This is the moving half of a teapot's hinge, fixed to the lid so that the lid swings through 86 degrees on a fixed 1.9 mm pin. With the lid shut, the pin lies 40.3 mm behind the lid's axis and 2.3 mm above the brim, whose flat top runs from 33.1 to 39.6 mm from that axis; the pot's rim is level with the brim. The pin is held by two outer knuckles of 2 mm radius with an 8 mm slot between them, its floor 2.6 mm from the pin's centre. Plating adds 0.02 mm to every face, and the hinge must still run free, because the lid is held by its weight alone; a 20 N sideways push can act on the knob 33 mm above the brim. Yearly number: 1,000.

Running free matters more than a close fit, so the middle knuckle is 7.8 mm wide in its 8 mm slot and bored 2 mm for the 1.9 mm pin. After plating, 0.12 mm of end play and 0.06 mm on the pin remain. Both sides of the knuckle are milled from one zero, in nickel silver bar, to hold that width.

The knuckle's 2 mm radius passes 0.3 mm above the pot's rim. Ahead of it the leaf widens to a 16 mm tab, starting 2.3 mm from the pin's centre so that it clears the outer knuckles by 0.3 mm.

The tab lies on the flat brim as far as 33.5 mm from the lid's axis, just short of where the dome rises. A side push of 20 N at 33 mm gives 660 N·mm. Over a footing 16 mm wide and 4.5 mm long, that is 3.4 MPa of pull at the edge of the solder. The knob stands on the lid's axis, 36 mm from the footing's middle, so the push also twists the tab on the brim with 720 N·mm, which adds nearly 4 MPa of shear at the corners. Hard silver solder bears some 100 MPa, so the footing is ample. The nose is rounded.

The model, in FreeCAD:

```python
"""Lid leaf."""

import FreeCAD as App
import Part
from FreeCAD import Vector
from math import cos, radians, sin

MOUTH_Z = 70
HINGE = Vector(-40.3, 0, 72.3)
HINGE_W, KNUCKLE_R = 16, 2
HINGE_HOLE = 2
MIDDLE_W = 8
HINGE_PLAY = 0.1  # each side of the middle knuckle, before plating
TAB_FROM, TAB_TO, TAB_T = -38.6, -33.5, 2.8
TAB_BACK, TAB_BELLY = 65, 255  # where the tab leaves its knuckle
TAB_CLEAR = KNUCKLE_R + 0.3


def way(angle, radius):
    return Vector(radius * cos(radians(angle)), 0, radius * sin(radians(angle)))


def lid_leaf_face():
    """The lid leaf's side view, about the pin, with the lid shut."""
    start, end = (Vector(x, 0, MOUTH_Z) - HINGE for x in (TAB_FROM, TAB_TO))
    nose_r = TAB_T / 2
    nose = end + Vector(-nose_r, 0, nose_r)
    nose_start, nose_mid, nose_end = (nose + way(angle, nose_r) for angle in (0, 30, 60))
    back, belly = way(TAB_BACK, KNUCKLE_R), way(TAB_BELLY, KNUCKLE_R)
    edges = [
        Part.LineSegment(belly, start),
        Part.LineSegment(start, end),
        Part.LineSegment(end, nose_start),
        Part.Arc(nose_start, nose_mid, nose_end),
        Part.LineSegment(nose_end, back),
        Part.Arc(back, Vector(-KNUCKLE_R, 0, 0), belly),
    ]
    return Part.Face(Part.Wire([edge.toShape() for edge in edges]))


leaf = lid_leaf_face().translated(Vector(0, -HINGE_W / 2, 0)).extrude(Vector(0, HINGE_W, 0))
side_gaps = [
    Part.makeBox(10, HINGE_W, 10, Vector(TAB_CLEAR - 10, y - HINGE_W / 2, -5))
    for y in (side * (MIDDLE_W / 2 - HINGE_PLAY + HINGE_W / 2) for side in (-1, 1))
]
pin_hole = Part.makeCylinder(HINGE_HOLE / 2, HINGE_W, Vector(0, -HINGE_W / 2, 0), Vector(0, 1, 0))

result = leaf.cut(side_gaps).cut(pin_hole)
Part.show(result)
```
